We need a grip surface for the palm of a prosthetic hand, so that a held bottle doesn't slide.

It lies on the palm shell's nylon face. Take x across, y from knuckles to wrist and z out of the palm. The face lies at about z 30 to 40 behind the fingers and near 48 at the heel of the hand. At the thumb's root, x -30 to -10, it climbs steeply from z 40 to 80 between y 22 and 30.

A screw that frees the thumb is reached through a 6 mm hole at about (-24, 23, 47). The 2 mm key comes from the fingers' side, low over the palm, and rises at 32 degrees toward the wrist. The pad must cover this hole and still give access to it. Beside the hole, at x -22 to -16, a slot 5.6 mm wide runs up the thumb's root from z 41; the thumb's tendon is threaded through it. The pad covers the slot's lower end, and no glue may get in there. Leave the shell's screw heads at (2, 75) and (-35, 47) free.

The load is 5 N in a wrap grip, with skin grease and rain. We make 20 a year.

Grip on a curved face asks for a soft skin that follows it. I use chloroprene, pressed on a core with the palm's own shape, so that the glue face fits without trimming.

The pad is 1.8 mm thick: enough to give a little, and thin enough to fold back by hand. It is left unglued on the thumb's side of x -14, right to its front edge, where it becomes a flap over the screw's hole and the tendon's slot. The flap folds toward the little finger: the key passes so low over the palm that it would meet the pad's front edge, or a flap folded forward.

The main difficulty is the steep thumb root beside the nearly level palm. Drawn straight out of the palm, the steep part would scrape along the mould. I lay the outline on a plane tilted by 37 degrees and draw the pad forward and upward, between the directions of the two faces. The edge flares toward the outside along that draw.

The outline runs from behind the knuckles to the heel, stops low on the thumb's root, and passes both screw heads.

The model, in CadQuery:

```python
"""Palm pad."""

import math
import cadquery as cq

SEAM = 30
SKIN_STEP = 4.5
PALM_SPANS = 9                          # of the palm's net, up to the wrist
ELBOW_Y = 235
CUFF_ANGLE = 31
ELBOW_R = 45
ELBOW_LEG = ELBOW_R * math.tan(math.radians(CUFF_ANGLE / 2))
ELBOW_ARC = ELBOW_R * math.radians(CUFF_ANGLE)


def both(half):
    """A section's control points from those of one side."""
    return [(-x, z) for x, z in half] + [(x, z) for x, z in half[::-1] if x]


def front_row(wide, top):
    return both([(wide, 22), (wide, 33), (wide - 3, top - 4), (26, top - 0.5), (17, top), (8, top), (0, top)])


PALM_KNUCKLES = [(-43, 22), (-43, 30), (-42, 35), (-25, 35), (-19, 27.5), (-10, 28.7), (-1, 27.5), (6, 36.5), (17, 35.5), (28, 38), (45, 41), (48, 32), (47, 22)]
PALM_NET = [
    (-12, PALM_KNUCKLES), (0, PALM_KNUCKLES),
    (12, [(-43, 22), (-44, 30), (-43, 37), (-27, 35), (-18, 31), (-10, 31), (-2, 32), (6, 37), (17, 36.5), (28, 38), (45, 41), (48, 32), (47, 22)]),
    (22, [(-43, 22), (-44, 31), (-41, 42), (-29, 41), (-15, 39), (-8, 36), (-1, 36), (7, 39), (17, 39), (28, 39), (44, 41.5), (48, 32), (47, 22)]),
    (25, [(-43, 22), (-43, 32), (-37, 50), (-26, 57), (-13, 58), (-7, 44), (-1, 38), (7, 39), (17, 40), (28, 41), (43, 41), (47, 32), (47, 22)]),
    (28, [(-43, 22), (-43, 34), (-33, 57), (-25, 80), (-11, 81), (-7, 53), (-2, 40), (7, 40), (17, 40), (28, 41), (43, 41), (47, 32), (47, 22)]),
    (40, [(-43, 22), (-42, 35), (-33, 64), (-31, 90), (-6, 91), (-7, 58), (-1, 44), (8, 42), (18, 42), (28, 43), (42, 43), (46, 32), (46, 22)]),
    (53, [(-42, 22), (-41, 35), (-32, 61), (-28, 82), (-10, 82), (-8, 58), (0, 47), (9, 45), (19, 45), (29, 47), (41, 46), (45, 32), (45, 22)]),
    (66, [(-40, 22), (-39, 34), (-34, 54), (-27, 68), (-15, 68), (-8, 56), (1, 49), (10, 48), (19, 48), (29, 48), (39, 46), (44, 32), (44, 22)]),
    (82, [(-37, 22), (-37, 33), (-34, 46), (-26, 55), (-16, 56), (-7, 51), (1, 49), (10, 48), (19, 48), (28, 48), (37, 45), (43, 32), (43, 22)]),
    (96, [(-36, 22), (-36, 33), (-33, 43), (-26, 47), (-17, 48), (-8, 48), (0, 47), (9, 47), (18, 47), (27, 47), (36, 43), (41, 33), (41, 22)]),
    (106, front_row(37, 45.5)), (111, front_row(37, 46)), (128, front_row(37.5, 46)), (160, front_row(38, 46)), (195, front_row(38, 46.5)),
    (218, front_row(38, 46.5)), (235, front_row(38.5, 47.5)), (252, front_row(37.5, 45)), (270, front_row(34, 42))]
PALM_PAD_T, PALM_PAD_TILT, PALM_PAD_X, PALM_PAD_LEVEL, PALM_PAD_FLARE = 1.8, 37, -3, 18, 70     # its outline lies on a tilted plane, and its edge flares from a line under the palm
PALM_PAD = [(-38, 31), (-33, 28.5), (-26, 28), (-20, 28), (-16, 20.5), (-9, 17.5), (-3, 19), (1, 23.5), (9, 25.5), (16, 28), (19.5, 35), (24, 40), (35, 45), (44, 57), (52, 73),
            (52, 84), (43, 89.5), (25, 91.5), (5, 86), (-2, 77), (-3, 66), (-6, 55.5), (-15, 53), (-27, 54), (-34, 52), (-38.5, 46), (-40.5, 38)]


def running_total(lengths):
    """The distance run at the start and after each length."""
    run = [0]
    for length in lengths:
        run.append(run[-1] + length)
    return run


def on_spline(points, t):
    """The point at t (0 to the number of spans) on the cubic B-spline of these control points."""
    spans = len(points) - 3
    knots, k = [0, 0, 0, *range(spans + 1), spans, spans, spans], max(min(int(t), spans - 1), 0)
    near = points[k:k + 4]
    for r in (1, 2, 3):
        shares = [(t - knots[k + i + r]) / (knots[k + i + 4] - knots[k + i + r]) for i in range(4 - r)]
        near = [[a + (b - a) * s for a, b in zip(near[i], near[i + 1])] for i, s in enumerate(shares)]
    return near[0]


def round_elbow(x, y, z):
    """Carries a point of the straight arm round the bend into the cuff."""
    run = y - (ELBOW_Y - ELBOW_LEG)
    if run <= 0:
        return cq.Vector(x, y, z)
    turn, past, radius = min(run, ELBOW_ARC) / ELBOW_R, max(run - ELBOW_ARC, 0), SEAM + ELBOW_R - z
    return cq.Vector(x, ELBOW_Y - ELBOW_LEG + radius * math.sin(turn) + past * math.cos(turn), SEAM + ELBOW_R - radius * math.cos(turn) + past * math.sin(turn))


def even_steps(columns, spans):
    """Places along a net at which its sections stand evenly apart, so that a loft through them doesn't bulge."""
    fine = [i / 20 for i in range(20 * spans + 1)]
    rows = [[on_spline(column, t) for column in columns] for t in fine]
    run = running_total(sum(map(math.dist, a, b)) / len(a) for a, b in zip(rows, rows[1:]))
    count = round(run[-1] / SKIN_STEP)
    steps = []
    for k in range(count):
        s = run[-1] * k / count
        i = sum(r <= s for r in run) - 1
        steps.append(fine[i] + (s - run[i]) / (run[i + 1] - run[i]) / 20)
    return steps + [spans]


def skin(inset=0.0, spans=None):
    """The palm side as a solid, lofted through sections of its net; inset moves its face inward."""
    columns = list(zip(*[[(x, y, z) for x, z in row] for y, row in PALM_NET]))
    steps, across, sections = even_steps(columns, spans or len(PALM_NET) - 3), 2 * (len(columns) - 3), []
    for t in steps:
        row, ahead = ([on_spline(column, t + step) for column in columns] for step in (0, 0.001))
        points = []
        for j in range(across + 1):
            p = cq.Vector(*on_spline(row, j / 2))
            normal = (cq.Vector(*on_spline(row, j / 2 + 0.001)) - p).cross(cq.Vector(*on_spline(ahead, j / 2)) - p).normalized()
            x, y, z = (p - normal * inset).toTuple()
            if t in (0, steps[-1]):          # a face moved inward runs past the open ends and the rim; one moved outward, as the pad's, stops short of them
                y = p.y + 0.2 * inset * (1 if t else -1)
            if j in (0, across):
                z = p.z - 0.4 * inset
            points.append(round_elbow(x, y, z))
        sections.append(cq.Wire.assembleEdges([
            cq.Edge.makeSpline(points, parameters=list(range(across + 1))),
            cq.Edge.makeLine(points[-1], points[0])]))
    return cq.Workplane(obj=cq.Solid.makeLoft(sections))


TILT = math.radians(PALM_PAD_TILT)
PALM_PAD_PLANE = cq.Plane(origin=(0, 0, 0), xDir=(1, 0, 0), normal=(0, -math.sin(TILT), math.cos(TILT)))


def palm_pad_blank():
    """The palm under the pad's outline, a pad's thickness proud."""
    run = running_total(map(math.dist, PALM_PAD, PALM_PAD[1:] + PALM_PAD[:1]))
    outlines = []
    for level in (-25, 50):
        spread = 1 + (level - PALM_PAD_LEVEL) / PALM_PAD_FLARE
        points = [PALM_PAD_PLANE.toWorldCoords((PALM_PAD_X + (x - PALM_PAD_X) * spread, y, level)) for x, y in PALM_PAD]
        outlines.append(cq.Wire.assembleEdges([cq.Edge.makeSpline(points, periodic=True, parameters=run)]))
    return cq.Workplane(obj=cq.Solid.makeLoft(outlines, True)).intersect(skin(-PALM_PAD_T, PALM_SPANS))


result = palm_pad_blank().cut(skin())
```
